The drive shaft of a stair-climbing truck comes in two halves that meet at the truck's middle; this half carries the gear. Outward from there it runs in a bearing of 20 mm bore at 100 to 112 mm, holds a gear with a 19 mm keyed bore at 113 to 144 mm and a belt pulley with the same bore, centred at 175 mm, and ends in a bearing of 17 mm bore at 208 to 218 mm. The other half is 25.4 mm thick and bored 16 mm, 34 mm deep. The gear brings 71 N m, 126 N m at starts; normally half goes to each side, but if one belt slips, the other takes all. Everything slides on from the outer end. We build 400 a year.

Parts slide on from one end, so the diameters fall toward it: 25.4 mm bar, then 20, 19 and 17 mm. Each bearing is pressed over little more than its own width and passes freely over the rest.

I turn it from bright C45 bar and grind the journals. At 126 N m the weakest section is under a keyway. Taken as a 15.5 mm round, it sees 16 x 126,000 / (π x 15.5³) = 172 MPa in shear, for short moments only; bending from the belt's pull comes on top. The keyways are 6 mm wide and 3.5 mm deep, 28 mm long for the gear and 40 mm for the pulley.

A 16.04 mm spigot, 33 mm long, joins the other half. Its 0.04 mm of interference gives about 155 MPa of pressure; at a friction of 0.12 that carries some 240 N m. A 6 mm cross pin backs it up. Zinc plating keeps off rust, but the journals and the spigot are masked for it: 8 µm of zinc would add 0.016 mm to their diameters, take the journals out of their m5 fit and raise the spigot's interference to 0.056 mm.

CAD program (CadQuery, mm):

```python
"""Gear shaft."""

import cadquery as cq

T_RAIL = 3.04
T_LINK = 4.76
T_HEAVY = 6.35
T_LID = 9.53
UNDERSIZE = 0.03
BEARING = {6001: (12, 28, 8, 17.1), 6003: (17, 35, 10, 22.8), 6004: (20, 42, 12, 27), 6807: (35, 47, 7, 38.6)}  # bore, outside, width, over the inner ring
UP_WIDE = 31.75
UP_Y = 241  # leaves room to draw the motor off its gearhead
UP_IN = UP_Y - UP_WIDE / 2
HANGER_Y = UP_IN - T_LINK - T_HEAVY
HANGER_BUSH = (42.25, 46, T_HEAVY, 56, 1.5)  # bore, outside, length, flange, its thickness
TRUNNION_FLANGE = (63, 5)
TRACK_PLAY = 0.7
CORE_WIDE = 57.15
RAIL_OUT = HANGER_Y - HANGER_BUSH[4] - TRACK_PLAY - TRUNNION_FLANGE[1]
RAIL_Y = RAIL_OUT - T_RAIL - CORE_WIDE / 2
RAIL_IN = RAIL_Y - CORE_WIDE / 2 - T_RAIL
PULLEY_HUB = (32, 5.5)
BELT_ROOM = 52.2
CASE_THICK = 36
CASE_FLOOR = 14
LID_Y = RAIL_IN - T_LID
CASE_Y = LID_Y - CASE_THICK
SHIM = 1
GEAR_Y = CASE_Y + CASE_FLOOR + SHIM
SHAFT_BAR, SHAFT_D, JOURNAL_FIT = 25.4, 19, 0.01  # the journals are ground to m5
JOURNAL_Y = RAIL_Y + BELT_ROOM / 2 + PULLEY_HUB[1]
SHAFT_END = JOURNAL_Y + SHIM + BEARING[6003][2]
CASE_BEARING_Y = CASE_Y + CASE_FLOOR - BEARING[6004][2]
END_STEP = (BEARING[6003][0] + JOURNAL_FIT, JOURNAL_Y, SHAFT_END)
GEAR_SHAFT_STEPS = [(BEARING[6004][0] + JOURNAL_FIT, CASE_BEARING_Y, GEAR_Y), (SHAFT_D, GEAR_Y, JOURNAL_Y), END_STEP]
SPIGOT_D, SPIGOT_LONG, SHAFT_PIN = 16, 34, 6  # the shaft is two halves, pressed and pinned, since the lathe takes 300
KEY = 6
KEY_SUNK = 3.5
PULLEY_KEY = 40
GEAR_KEY = 28
GEAR_KEY_Y = GEAR_Y + 15.5

KEYWAYS = [(RAIL_Y, PULLEY_KEY), (GEAR_KEY_Y, GEAR_KEY)]  # middle, length


def half_shaft(steps, keyways):
    """From the truck's middle outward along +Z."""
    corners = []
    for (d, z0, z1), (onward, *_) in zip(steps, [*steps[1:], (0,)]):
        drop = (d - onward) / 2  # a low step is all lead-in
        corners += [(d / 2, z0), *([(d / 2, z1 - drop)] if drop < 0.6 else [(d / 2, z1 - 0.4), (d / 2 - 0.4, z1)])]
    half = revolved((0, 0), (SHAFT_BAR / 2, 0), (SHAFT_BAR / 2, steps[0][1]), *corners, (0, SHAFT_END))
    for middle, long in keyways:
        keyway = (
            cq.Workplane("YZ", origin=(SHAFT_D / 2 - KEY_SUNK, 0, middle))
            .slot2D(long, KEY - UNDERSIZE, 90)
            .extrude(KEY)
        )
        half = half.cut(keyway)
    return half


def revolved(*corners):
    """A solid turned about Z from corners (r, z)."""
    return cq.Workplane("XZ").polyline(corners).close().revolve(360, (0, 0, 0), (0, 1, 0))


spigot = (
    cq.Workplane("XY")
    .circle(SPIGOT_D / 2 + 0.02)
    .extrude(-(SPIGOT_LONG - 1))
    .faces("<Z")
    .edges()
    .chamfer(0.8)
)
pin_hole = (
    cq.Workplane("YZ", origin=(0, 0, -SPIGOT_LONG / 2))
    .circle((SHAFT_PIN - UNDERSIZE) / 2)
    .extrude(SPIGOT_D, both=True)
)
shaft = half_shaft(GEAR_SHAFT_STEPS, KEYWAYS).union(spigot).cut(pin_hole)

result = shaft
```
